The knee drive of a walking exoskeleton needs a strut that carries it and runs down the shin. Datum: knee axis, x down.

Outside, the drive brings a 41.95 mm pilot 5 mm long and six M4 threads on a 27 mm radius, at 30° and every 60°; its motor covers the strut to x = 114. On the leg side, a thigh link turns 1.5 mm away. There a stop block has an M3 screw on a 35.5 mm radius, 57.25° to one side of x (the other side on the other leg), and 6 mm pins 45° either side of it.

A shin cuff on the leg side has M4 threads at x = 120 and 142. The lower strut has M5 threads every 10 mm, 92 to 192 above the ankle, for shins of 350 to 430.

29 N m in plane, 40 N m sideways. Our deburring bowl takes 300 mm. 100 a year.

The strut is a flat plate, laser-cut and then drilled and reamed in a jig, since everything bolts to its two faces.

Sideways bending sets the section. At the cuff's countersunk holes the 36 × 5 mm strip keeps a section modulus of about 121 mm³: 40 000 / 121 = 330 MPa. That rules out 6061 and suits 7075-T6, at about 500.

An 88 mm disc surrounds the drive's pilot with a 42.2 mm hole. The drive's screws are countersunk on the leg face, clear of the thigh link. The cuff's are countersunk on the outer face, just beyond the motor, where a key reaches them. Pin holes and M3 threads for both stop positions make one part fit either leg.

Two 5.5 mm holes, at x = 238 (430 - 192) and 258 (350 - 92), use the whole row and resist turning. The whole is 312 mm long, too long for the bowl, so both faces get a milled 0.4 mm chamfer.

The model, in OpenSCAD:

```openscad
// Upper shin link.

$fn = 96;

SIDES = [-1, 1];  // left and right, as the sign of y
KNEE_STOPS = [-0.5, 115];  // where the thigh link meets its stop pads
CLEARANCE_4 = 4.5;
CLEARANCE_5 = 5.5;
SINK = 2.24;  // countersunk head over thread, ISO 10642
LINK_T = 5;
LINK_W = 36;
RING_D = 88;
LINK_EDGE = 0.4;  // chamfer round both faces, as the link is too long to tumble
LINK_CORNER = 5;
NECK_R = 30;  // fillet between the ring and the bar
UPPER_SHIN_L = 268;
SHIN_BOLTS = [238, 258];  // from the knee
SHIN_SHELL_BOLTS = [120, 142];
STOP_R = 35.5;
STOP_PIN = 6;
STOP_PIN_ANGLE = 45;
PIN_FIT = 0.025;
NOSE_D = 42;
MOUNT_R = 27;
eps = 0.01;

module polar(radius, angles) {
    for (a = angles)
        translate([radius * cos(a), radius * sin(a), 0]) children();
}

module on_line(places) {
    for (x = places)
        translate([x, 0, 0]) children();
}

module hole(r) {
    translate([0, 0, -eps]) cylinder(r = r, h = LINK_T + 2 * eps);
}

// The room of a countersunk screw in a plate, down from z = 0.
module sunk(d, clearance) {
    head = SINK * d;
    rotate_extrude()
        polygon([
            [0, -LINK_T - eps],
            [clearance / 2, -LINK_T - eps],
            [clearance / 2, (clearance - head) / 2],
            [head / 2 + eps, eps],
            [0, eps]
        ]);
}

// A disc with both rims chamfered.
module disc(r) {
    rotate_extrude()
        polygon([
            [0, 0],
            [r - LINK_EDGE, 0],
            [r, LINK_EDGE],
            [r, LINK_T - LINK_EDGE],
            [r - LINK_EDGE, LINK_T],
            [0, LINK_T]
        ]);
}

// Cuts a hollow edge of radius r and its chamfers.
module hollow(r) {
    rotate_extrude()
        polygon([
            [0, -eps],
            [r + LINK_EDGE + eps, -eps],
            [r, LINK_EDGE],
            [r, LINK_T - LINK_EDGE],
            [r + LINK_EDGE + eps, LINK_T + eps],
            [0, LINK_T + eps]
        ]);
}

// The filleted neck where the bar leaves the ring.
module neck(head) {
    y = LINK_W / 2 + NECK_R;
    x = sqrt(pow(head / 2 + NECK_R, 2) - y * y);
    difference() {
        linear_extrude(LINK_T) polygon([[0, 0], [x, -y], [x, y]]);
        for (side = SIDES)
            translate([x, side * y, 0]) hollow(NECK_R, $fn = 192);
    }
}

module link_body(length, head) {
    disc(head / 2, $fn = 192);
    neck(head);
    hull()
        for (x = [LINK_CORNER, length - LINK_CORNER], side = SIDES)
            translate([x, side * (LINK_W / 2 - LINK_CORNER), 0]) disc(LINK_CORNER);
}

// The pins and the screws of stop blocks that lie toward these angles.
module stop_holes(middles) {
    polar(STOP_R, [for (a = middles, side = SIDES) a + side * STOP_PIN_ANGLE])
        hole((STOP_PIN - PIN_FIT) / 2);
    polar(STOP_R, middles) hole(1.5);
}

module ring_link(length, stops) {
    difference() {
        link_body(length, RING_D);
        hole(NOSE_D / 2 + 0.1, $fn = 192);
        polar(MOUNT_R, [30:60:330])
            rotate([180, 0, 0]) sunk(4, CLEARANCE_4);
        stop_holes([for (side = SIDES) side * (stops[0] + stops[1]) / 2]);
    }
}

difference() {
    ring_link(UPPER_SHIN_L, KNEE_STOPS);
    on_line(SHIN_BOLTS) hole(CLEARANCE_5 / 2);
    on_line(SHIN_SHELL_BOLTS)
        translate([0, 0, LINK_T]) sunk(4, CLEARANCE_4);
}
```
